On the inner end of a tow bar's sliding rod we need a head that guides it, stops it and gives the lock something to hold. Take the head's front face, toward the arm's mouth, as zero.

It runs in a 35.2 mm aluminium bore on an acetal ring, 31 × 35 × 20 mm, that snaps on from the front. At full reach the front face lands on an aluminium sleeve with a 27 mm bore. The lock's tooth then drops in behind, at 51 mm: it is 12 mm wide, its tip is 13.7 mm from the axis, and its face is undercut by 17°. The rod may turn to any angle.

The rod is 25.4 mm, with a shoulder and 26 mm of M20 × 2.5 beyond it; a 4 × 30 mm pin crosses the thread 15 mm past the shoulder. Load 9.6 kN either way, with bending from the rod. Damp. Two per bar: 6,000 a year.

The tooth bears on a small patch, so the head is stainless 420, turned from bar and hardened.

It is 50 mm long, which leaves the lock 1 mm of play to drop in. Because the rod can turn, the back is dished all round, as a cone of 17° that matches the tooth at any angle. Its rim is 34 mm across, so the tooth catches 3.3 mm deep.

The front has a 14 mm deep socket that fits the rod's full diameter closely. The socket takes the bending, and the M20 thread behind it only the pull. The front face meets the sleeve on a ring from 27 to 30.8 mm across: 9,600 / 173 = 56 MPa, which aluminium can stand.

The guide ring sits in a 31 mm groove behind a 32 mm nose, a step of 0.5 mm that it can snap over. The cross pin's hole lies under the ring, which therefore also keeps the pin in. The thread can come tight at any angle, so the head's hole is drilled before hardening, and the rod is drilled through it once the two are screwed tight together.

The model, in CadQuery:

```python
"""Guide head. The lock's tooth hooks into its dished back. The rod's full diameter sits in its front and takes the bending; a cross pin under the ring locks the thread."""

from math import radians, tan
import cadquery as cq

UNDERCUT = 17
ROD_D = 25.4
ROD_THREAD = 20
HEAD_D = 34
HEAD_LONG = 50
RING_SEAT = 31
RING_LONG = 20
INNER_END = 26
PILOT, BARB_D, RING_AT, CROSS_PIN, CROSS_AT = 14, 32, 16, 4, 15


def turned(points):
    """A solid of revolution from (radius, length) points."""
    return cq.Workplane("XZ").polyline(points).close().revolve(360, (0, 0), (0, 1))


RING_TO = RING_AT + RING_LONG + 0.3
HEAD = [(BARB_D / 2 - 0.6, 0), (BARB_D / 2, 1.5), (BARB_D / 2, RING_AT), (RING_SEAT / 2, RING_AT), (RING_SEAT / 2, RING_TO), (HEAD_D / 2, RING_TO), (HEAD_D / 2, HEAD_LONG)]
DISH = [(HEAD_D / 2 - 0.3, HEAD_LONG), (10.5, HEAD_LONG - (HEAD_D / 2 - 10.8) * tan(radians(UNDERCUT))), (10.5, PILOT + INNER_END + 1)]

socket_r = (ROD_D + 0.06) / 2
part = turned([(ROD_THREAD / 2, PILOT), (socket_r, PILOT), (socket_r, 0), *HEAD, *DISH, (ROD_THREAD / 2, PILOT + INNER_END + 1)])
cross_hole = (
    cq.Workplane("YZ", origin=(0, 0, PILOT + CROSS_AT))
    .circle((CROSS_PIN + 0.1) / 2)
    .extrude(HEAD_D, both=True)
)

result = part.cut(cross_hole)
```
